- Three of these hold a silicon wafer on a thin ceramic fork, and they alone touch it.
- Each sits in a round seat, 15.1 mm across and 0.9 mm deep, in the fork's top face (datum). A suction duct 3.4 mm wide lies open in the seat's floor, from its edge to its middle.
- The wafer must lie clear of the fork, but the pad may stand no more than 0.5 mm above the datum: the fork enters a narrow gap between wafers.
- Supply: -80 kPa.
- Load on three pads: 1.25 kg, moved sideways at up to 5 m/s².
- The pad must not scratch silicon. Clean room, normal air pressure.
- 720 a year, with no money for a mould.

With no mould, each pad is turned from rod. PPSU is much softer than silicon and stiff enough to keep a thin rim flat.

The pad is a disc 15 mm across and 1.2 mm thick. In its 0.9 mm seat it stands 0.3 mm proud, inside the 0.5 mm allowed. A recess 12 mm across and 0.3 mm deep spreads the suction, and a 2.5 mm hole joins it to the duct. The pad is glued in. The glue must also fill the 0.05 mm gap round it, or air leaks in where the duct crosses the seat's edge, and must stay out of the duct and the hole.

Each pad pulls 113 mm² x 0.08 N/mm² = 9 N. Three pulls and the load's weight press with 27 + 12 = 39 N. At a friction of 0.2 that holds 7.8 N sideways, against 1.25 x 5 = 6.3 N. The margin is thin and the friction is assumed, so it has to be tested.

The rim's outer edge has a 0.2 mm chamfer. Its inner edge is square, so it must be free of burrs. PPSU insulates, so the pad does not earth the wafer.

CAD program (CadQuery, mm):

```python
"""Suction pad. Its underside is z = 0, on the seat's floor; the datum, the fork's top face, is z = 0.9."""

import cadquery as cq

PAD_D = 15
PAD_T = 1.2
PAD_PROUD = 0.3

result = (
    cq.Workplane("XY")
    .circle(PAD_D / 2)
    .extrude(PAD_T)
    .faces(">Z")
    .edges()
    .chamfer(0.2)
    .faces(">Z")
    .workplane(origin=(0, 0, PAD_T))
    .circle((PAD_D - 3) / 2)
    .cutBlind(-PAD_PROUD)
    .faces("<Z")
    .workplane(origin=(0, 0, 0))
    .hole(2.5)
)
```
